A robot's forearm rolls about its own axis. This piece joins its driven spindle to the wrist. Datum: the spindle's joint face, z forward.
- Rear: spigot 159.9 × 5 mm; twelve M12 screws from behind on a 196 mm circle, reaching 22 mm in; one 10 mm dowel.
- Front, z = 576.5: bore 190 × 6 mm, twelve M10 threads on 218 mm, a dowel opposite the rear one.
- A 76 mm conduit comes from the spindle and leaves sideways around z = 170, 14° round from the rear dowel.
- Opposite it, at z = 200, an M6 clip holds motor leads 38 mm off the axis, 24 mm above its foot.
- A motor 131 mm across reaches in from the front to z = 364.
- A split sleeve of 172 mm bore is screwed round it from z = 340 to 373, by two M6 screws at z = 362, each a quarter turn from the rear dowel.
- Front load: 3.1 kN and 2.4 kN m in any direction; torque peaks at 3.5 kN m.
- Our lathe takes 500 mm. 500 a year.

At 582 mm over its spigot it is too long for the lathe, so it is a ductile iron casting, poured round a core and faced on a router. The sleeve sets the outside at 172 mm. An 11 mm wall leaves a 150 mm bore, which clears the motor by 9 mm a side.

The conduit leaves through a slot 94 mm wide and 236 long, 9 mm clear on each side. That is the weak section: at its rear end the bending is 2.4 + 3.1 × 0.48 = 3.9 kN m, or about 34 MPa at the slot's edge. Twisting across the slot is still to be tested.

The rear flange is 24 mm thick, for the M12 threads. The front one is 18 mm, faced on its back for the screw heads. A ring rib with a 134 mm bore at z = 321 holds the tube on the router, and the motor leads pass through it. A cast pad opposite the slot carries the clip, and its screw is reached through the slot.

CAD program (build123d, mm):

```python
"""Arm tube."""

import math
from collections import namedtuple
from build123d import *

Bolts = namedtuple("Bolts", "spots size grip length dowels sunk", defaults=((), 0))


def polar(radius, angle):
    return radius * math.cos(math.radians(angle)), radius * math.sin(math.radians(angle))


def circle_of(count, diameter, first=None):
    """Evenly spaced places; they straddle the x axis unless the first one's angle is given."""
    return tuple(polar(diameter / 2, (180 / count if first is None else first) + 360 * k / count) for k in range(count))


UPPER_ARM = 1182.5
STOCK = 3
ROUTED_PLAY = 0.14
LEAD_IN = 1
PITCH = {3: 0.5, 4: 0.7, 5: 0.8, 6: 1, 8: 1.25, 10: 1.5, 12: 1.75, 16: 2}
CLEARANCE = {3: 3.4, 4: 4.5, 5: 5.5, 6: 6.6, 8: 9, 10: 11, 12: 13.5, 16: 17.5}
HEAD = {3: 5.5, 4: 7, 5: 8.5, 6: 10, 8: 13, 10: 16, 12: 18, 16: 24}  # ISO 4762
DOWEL_D = 10
DOWEL_LONG = 24
DOWEL_SLIDE, DOWEL_PLAY = 0.5, 0.03  # each way along its slot, and across it
CARRIER_PILOT = 5
SPINDLE_FACE = -241
TUBE_D, TUBE_BELL, TUBE_FLANGES, TUBE_REAR_FLANGE = 172, 192, (224, 240), 24
TUBE_WALL, TUBE_WAIST, TUBE_WAIST_AT, TUBE_PILOTS = 11, 134, 321, (160, 190)  # the waist is a ring rib that holds it on the router
SPINDLE_BOLTS, WRIST_BOLTS = Bolts(circle_of(12, 196), 12, 18, 40, [(-98, 0)]), Bolts(circle_of(12, 218), 10, 18, 35, [(109, 0)])
TUBE_SLOT, TUBE_SLOT_AT, TUBE_SLOT_ANGLE = (236, 94), 172, 14
SLEEVE_WALL = 3
SLEEVE_BOLT, SLEEVE_BOLT_AT = Bolts(((0, 0),), 6, SLEEVE_WALL, 12), 362
WRIST_REAR = 365
CLIP_BOLT = Bolts(((28, 0),), 6, 4, 12)
TUBE_CLIP_AT = (62, 0, 200)
X = Vector(1, 0, 0)
Y = Vector(0, 1, 0)


def on(origin, normal, across=None):
    """A work plane; its x is the piece's X, or Y where it looks along X."""
    return Plane(origin, (Y if abs(normal.X) > 0.99 else X) if across is None else across, normal)


def flipped(plane):
    return Plane(plane.origin, plane.x_dir, -plane.z_dir)


def moved(plane, x=0, y=0, z=0, turn=0):
    along, across = polar(1, turn)
    return Plane(plane.from_local_coords((x, y, z)), plane.x_dir * along + plane.y_dir * across, plane.z_dir)


def within(outer, plane):
    """A plane of a piece, as it lies once the piece is placed."""
    return Plane(outer.location * plane.location)


def outline(corners):
    """A polygon through (x, y), or (x, y, radius) where the corner is rounded."""
    points, ends, edges = [Vector(c[0], c[1]) for c in corners], [], []
    for k, (corner, p) in enumerate(zip(corners, points)):
        a, b = (points[k - 1] - p).normalized(), (points[(k + 1) % len(points)] - p).normalized()
        if len(corner) > 2:
            half, r = math.acos(a.dot(b)) / 2, corner[2]
            ends.append((p + a * (r / math.tan(half)), p + (a + b).normalized() * (r / math.sin(half) - r), p + b * (r / math.tan(half))))
        else:
            ends.append((p,))
    for here, there in zip(ends, ends[1:] + ends[:1]):
        if len(here) > 1:
            edges.append(Edge.make_three_point_arc(*here))
        if (here[-1] - there[0]).length > 1e-6:
            edges.append(Edge.make_line(here[-1], there[0]))
    return Face(Wire(edges))


def belt(circles, grow=0):
    """The outline that a belt takes round circles (x, y, radius), listed anticlockwise."""
    pairs = list(zip(circles, [*circles[1:], circles[0]]))
    leave = [math.degrees(math.atan2(b[1] - a[1], b[0] - a[0]) - math.acos((a[2] - b[2]) / math.dist(a[:2], b[:2]))) for a, b in pairs]
    rim = lambda c, angle: Vector(c[0], c[1]) + Vector(*polar(c[2] + grow, angle))
    edges = []
    for k, (a, b) in enumerate(pairs):
        wrap = (leave[k] - leave[k - 1]) % 360
        edges.append(Edge.make_three_point_arc(*(rim(a, leave[k - 1] + wrap * f) for f in (0, 0.5, 1))))
        edges.append(Edge.make_line(rim(a, leave[k]), rim(b, leave[k])))
    return Face(Wire(edges))


def square(wide, high, radius, x=0, y=0):
    """The corner circles of a rounded rectangle."""
    return [(x + i * (wide / 2 - radius), y + j * (high / 2 - radius), radius) for i, j in ((1, 1), (-1, 1), (-1, -1), (1, -1))]


def pad(sketch, start, end, plane=Plane.XY, mode=Mode.ADD):
    return extrude(plane.offset(start) * sketch, end - start, dir=plane.z_dir, mode=mode)


def turn(profile, plane=Plane.XY, mode=Mode.ADD):
    """Revolves (radius, z) or (radius, z, fillet) about the plane's normal."""
    return revolve(Plane(plane.origin, plane.x_dir, -plane.y_dir) * outline(profile), Axis(plane.origin, plane.z_dir), mode=mode)


def drafted(circles, levels, plane=Plane.XY, mode=Mode.ADD):
    """A belt outline carried through levels (z, growth)."""
    return loft([plane.offset(z) * belt(circles, grow) for z, grow in levels], ruled=True, mode=mode)


Seat = namedtuple("Seat", "name plane d depth above inner lead fit", defaults=(0, STOCK + 1, 0, 0, False))  # a round face, bore or spigot
Land = namedtuple("Land", "name plane circles depth above fit", defaults=(0, STOCK + 1, False))  # a flat or pocket inside a belt outline
Holes = namedtuple("Holes", "name plane spots d depth kind through pitch above", defaults=("drill", False, None, 0))  # drill, flat, tap, ream or bore


def drilled(holes):
    """Diameter and depth of the drill that goes before a tap or reamer."""
    if holes.kind == "tap":
        pitch = holes.pitch or PITCH[holes.d]
        return round(holes.d - pitch + 0.01, 1), holes.depth + 3 * pitch
    return (holes.d - (0.2 if holes.d <= 13 else 0.5), holes.depth + 1) if holes.kind in ("ream", "bore") else (holes.d, holes.depth)


def removed(cut):
    """The solids that one machined feature takes away."""
    spun = lambda profile: Solid.revolve(Plane.XZ * outline(profile), 360, Axis.Z)
    if isinstance(cut, Land):
        return [Solid.extrude(cut.plane.offset(-cut.depth) * belt(cut.circles), cut.plane.z_dir * (cut.depth + cut.above))]
    r = cut.d / 2
    if isinstance(cut, Seat):
        i, c = cut.inner / 2, cut.lead
        outer = [(r, -c), (r + c, 0), (r + c, cut.above)] if c and not i else [(r, cut.above)]
        inner = [(i - c, cut.above), (i - c, 0), (i, -c)] if c and i else [(i, cut.above)]
        return [cut.plane * spun([(i, -cut.depth), (r, -cut.depth), *outer, *inner])]
    core, deep = drilled(cut)
    point = 0 if cut.kind == "flat" or core > 25 else core / 2 / math.tan(math.radians(59))
    full = cut.depth if cut.kind == "tap" else deep
    pilot = dict.fromkeys([(r, -full), (core / 2, -full), (core / 2, -deep)])
    hole = spun([(0, cut.above), (r, cut.above), *pilot, (0, -deep - point)])
    return [moved(cut.plane, *spot) * hole for spot in cut.spots]


def machine(cuts):
    if cuts:
        add([solid for cut in cuts for solid in removed(cut)], mode=Mode.SUBTRACT, clean=False)


def tapped(name, bolts, plane, through=0, slotted=False):
    """Threads and dowel holes or slots in the piece under the joint face."""
    holes = [Holes(f"{name} threads", plane, bolts.spots, bolts.size, through or bolts.length - bolts.grip + 2 * PITCH[bolts.size], "tap", bool(through))]
    if slotted:
        return holes + dowel_slots(name, plane, bolts.dowels)
    return holes + [Holes(f"{name} dowel", plane, bolts.dowels, DOWEL_D, DOWEL_LONG / 2, "ream")] * bool(bolts.dowels)


def cleared(name, bolts, plane, slotted=False):
    """Screw holes, counterbores and dowel holes or slots in the piece over the joint face."""
    holes = [Holes(f"{name} screw holes", plane.offset(bolts.grip), bolts.spots, CLEARANCE[bolts.size], bolts.grip, through=True)]
    if bolts.sunk:
        holes.insert(0, Holes(f"{name} counterbores", plane.offset(bolts.grip + bolts.sunk), bolts.spots, HEAD[bolts.size] + (2 if bolts.size > 6 else 1), bolts.sunk, "flat", above=STOCK))
    under, spots = flipped(plane), [(x, -y) for x, y in bolts.dowels]
    if slotted:
        return holes + dowel_slots(name, under, spots)
    return holes + [Holes(f"{name} dowel", under, spots, DOWEL_D, DOWEL_LONG / 2 + 1, "ream")] * bool(bolts.dowels)


def dowel_slots(name, plane, spots):
    """Where a pilot or another dowel centres a piece, a dowel sets only its angle, and stands in a slot that points at that centre."""
    ends = [(way * DOWEL_SLIDE, 0, (DOWEL_D + DOWEL_PLAY) / 2) for way in (1, -1)]
    return [Land(f"{name} dowel slot", moved(plane, x, y, turn=math.degrees(math.atan2(y, x))), ends, DOWEL_LONG / 2 + 1, fit=True) for x, y in spots]


def bore(name, plane, d, depth):
    return Seat(name, plane, d, depth, lead=LEAD_IN, fit=True)


UNDERSIDE = flipped(Plane.XY)
TUBE_LONG = UPPER_ARM + SPINDLE_FACE - WRIST_REAR
TUBE_FRONT = Plane.XY.offset(TUBE_LONG)
SLEEVE_SCREW = on((0, TUBE_D / 2, SLEEVE_BOLT_AT), Y)
TUBE_CLIP_FACE = on(TUBE_CLIP_AT, -X)


def tube_outside():
    rear, front, r, bell = TUBE_REAR_FLANGE, TUBE_LONG - WRIST_BOLTS.grip - 2, TUBE_D / 2, TUBE_BELL / 2
    with BuildPart() as tube:
        turn([(0, -STOCK), (TUBE_FLANGES[0] / 2, -STOCK), (TUBE_FLANGES[0] / 2, rear), (r, rear + 1, 3), (r, 382, 60), (bell, 415, 60), (bell, front - 1, 3),
              (TUBE_FLANGES[1] / 2, front), (TUBE_FLANGES[1] / 2, TUBE_LONG + STOCK), (98, TUBE_LONG + STOCK), (98, TUBE_LONG + 8), (0, TUBE_LONG + 8)])
    return tube.part


def tube_inside():
    r, bell, reach = TUBE_D / 2 - TUBE_WALL, TUBE_BELL / 2 - TUBE_WALL, (TUBE_SLOT[0] - TUBE_SLOT[1]) / 2
    with BuildPart() as room:
        turn([(0, -20), (r, -20), (r, TUBE_WAIST_AT - 11, 4), (TUBE_WAIST / 2, TUBE_WAIST_AT - 7, 3), (TUBE_WAIST / 2, TUBE_WAIST_AT + 7, 3), (r, TUBE_WAIST_AT + 11, 4),
              (r, 384, 50), (bell, 417, 50), (bell, TUBE_LONG + 20), (0, TUBE_LONG + 20)])
        drafted(square(56, 26, 8, 12), [(-16, 6), (0, 0)], TUBE_CLIP_FACE, Mode.SUBTRACT)  # a pad for the wrist harness's clip, reached through the slot
        pad(belt([(0, way * reach, TUBE_SLOT[1] / 2) for way in (1, -1)]), 0, 100, on((0, 0, TUBE_SLOT_AT), -X))  # the conduit leaves here
    return room.part


TUBE_CUTS = [
    Seat("rear face", UNDERSIDE, TUBE_FLANGES[0] + 4),
    bore("spindle pilot", UNDERSIDE, TUBE_PILOTS[0], CARRIER_PILOT + 1),
    Seat("spigot face", TUBE_FRONT.offset(CARRIER_PILOT), TUBE_FLANGES[1]),
    Seat("wrist spigot", TUBE_FRONT.offset(CARRIER_PILOT), TUBE_FLANGES[1] + 4, CARRIER_PILOT, inner=TUBE_PILOTS[1] - ROUTED_PLAY, lead=LEAD_IN, fit=True),
    Seat("front flange back", flipped(TUBE_FRONT.offset(-WRIST_BOLTS.grip)), TUBE_FLANGES[1] + 4, above=6, inner=TUBE_BELL + 8),
    *tapped("spindle", SPINDLE_BOLTS, flipped(moved(Plane.XY, turn=-TUBE_SLOT_ANGLE)), TUBE_REAR_FLANGE + 1),
    *cleared("wrist", WRIST_BOLTS, flipped(moved(TUBE_FRONT, turn=-TUBE_SLOT_ANGLE))),
    *tapped("branch clip", CLIP_BOLT, TUBE_CLIP_FACE),
    *(Holes("cover thread", within(moved(Plane.XY, turn=half - TUBE_SLOT_ANGLE), SLEEVE_SCREW), [(0, 0)], SLEEVE_BOLT.size, TUBE_WALL + 1, "tap", True, above=1) for half in (0, 180)),
]
blank = tube_outside() - tube_inside()
cuts = TUBE_CUTS

with BuildPart() as piece:
    add(blank)
    machine(cuts)

result = piece.part
```
